A robot's flank needs a cover above its scanning slot that also keeps fingers off the driven wheel. Depths run inward from the base's outer face, y from the wheel's axle, z from the floor.

- Rail behind: its face 1.5 mm in, z = 286 to 326, with M5 threads at y = -310, 0 and 310, z = 297.
- The top cover's lip hides everything above z = 307. Its underside is at 326.
- Corner panels start at y = ±350.
- The slot, z = 190 to 220, stays open to a depth of 35 mm for laser beams.
- Skirt under the slot: flush with the outer face, 2 mm thick, its top edge at z = 190 turned in by 15 mm beside the hub.
- Wheel: 200 mm in diameter, axle at z = 100, outer face 48 mm in; its hub stands out to 19 mm in, up to z = 152. Both move 8 mm up and down.
- Hands push and bump it; edges must not cut.
- 240 a year.

One sheet can be both cover and guard. I laser cut and fold it from 1.5 mm DC01, which bends cleanly and takes powder coating.

The face is 694 mm long, 3 mm short of each corner panel, and runs from z = 220 to 316, so the lip hides its upper edge. Three 5.5 mm holes match the rail. The lower edge turns in by 15 mm, which stiffens the long face and gives a hand a smooth bend.

Over the middle 240 mm the sheet carries on, 41 mm in and then down to z = 174. This flap hides the top 26 mm of the tyre from a hand in the slot. It stands 5.5 mm outside the tyre and ends 22 mm above the hub, more than the wheel's rise. But a plain flap doesn't keep fingers off the wheel: the skirt's edge leaves a gap of 26 mm in front of it, and a finger hooked through that gap reaches the turning hub, 38 mm below the slot. So the flap's lower edge turns out by 33 mm at z = 174, to 8 mm in. That leaves 6 mm to the skirt, too narrow for a finger, and 14 mm above the risen hub. A jointed test finger must still find no way round the flap's ends. The sheet is too long for tumbling, so its edges are brushed.

CAD program (CadQuery, mm):

```python
"""Side panel."""

import cadquery as cq

CLEAR = {3: 3.4, 4: 4.5, 5: 5.5, 6: 6.6, 8: 9, 10: 11}  # ISO 273 medium
EDGE_BREAK = 0.3  # on the cut edges of large sheets that a hand meets; small ones are tumbled
PANEL_T = 1.5
PANEL_Z0 = 220
PANEL_Z1 = 316
SIDE_SEAM = 350
SEAM = 3
RETURN = 15  # stiffening flanges
PANEL_SCREW_Z = 297
GUARD_IN, GUARD_HALF, GUARD_Z, GUARD_EDGE = 41, 120, 174, 8  # the side panels turn in, down and out again beside the drive wheels, to 6 from the skirt
SIDE_PANEL_SCREW_Y = (-310, 0, 310)

SIDE_END = SIDE_SEAM - SEAM
BEND_IN = PANEL_T  # bend radii
BEND_OUT = BEND_IN + PANEL_T

panel = (
    cq.Workplane("XZ", origin=(0, SIDE_END, 0))
    .moveTo(-RETURN, PANEL_Z0)
    .lineTo(-BEND_OUT, PANEL_Z0)
    .tangentArcPoint((BEND_OUT, BEND_OUT))
    .lineTo(0, PANEL_Z1)
    .lineTo(-PANEL_T, PANEL_Z1)
    .lineTo(-PANEL_T, PANEL_Z0 + BEND_OUT)
    .tangentArcPoint((-BEND_IN, -BEND_IN))
    .lineTo(-RETURN, PANEL_Z0 + PANEL_T)
    .close()
    .extrude(2 * SIDE_END)
)

# hides the top of the tyre, and shuts the way down to the hub
guard = (
    cq.Workplane("XZ", origin=(0, GUARD_HALF, 0))
    .moveTo(-GUARD_EDGE, GUARD_Z + PANEL_T)
    .lineTo(-GUARD_IN + BEND_IN, GUARD_Z + PANEL_T)
    .tangentArcPoint((-BEND_IN, BEND_IN))
    .lineTo(-GUARD_IN, PANEL_Z0 - BEND_IN)
    .tangentArcPoint((BEND_IN, BEND_IN))
    .lineTo(-RETURN, PANEL_Z0)
    .lineTo(-RETURN, PANEL_Z0 + PANEL_T)
    .lineTo(-GUARD_IN + BEND_IN, PANEL_Z0 + PANEL_T)
    .tangentArcPoint((-BEND_OUT, -BEND_OUT))
    .lineTo(-GUARD_IN - PANEL_T, GUARD_Z + BEND_OUT)
    .tangentArcPoint((BEND_OUT, -BEND_OUT))
    .lineTo(-GUARD_EDGE, GUARD_Z)
    .close()
    .extrude(2 * GUARD_HALF)
)

screw_holes = (
    cq.Workplane("YZ")
    .pushPoints([(y, PANEL_SCREW_Z) for y in SIDE_PANEL_SCREW_Y])
    .circle(CLEAR[5] / 2)
    .extrude(-PANEL_T)
)


def on_outline(edge):
    """Long straight edges of the sheet's outline, without the bend lines; the break on holes and corner reliefs isn't drawn."""
    if edge.geomType() != "LINE" or edge.Length() <= 4 * PANEL_T:
        return False
    if edge.BoundingBox().ylen < 1:
        return True  # at the ends of the sheet
    spot = edge.Center()
    return (
        abs(spot.z - PANEL_Z1) < 0.01
        or abs(spot.x + RETURN) < 0.01
        or abs(spot.x + GUARD_EDGE) < 0.01
    )


result = panel.union(guard).cut(screw_holes).edges().filter(on_outline).chamfer(EDGE_BREAK)
```
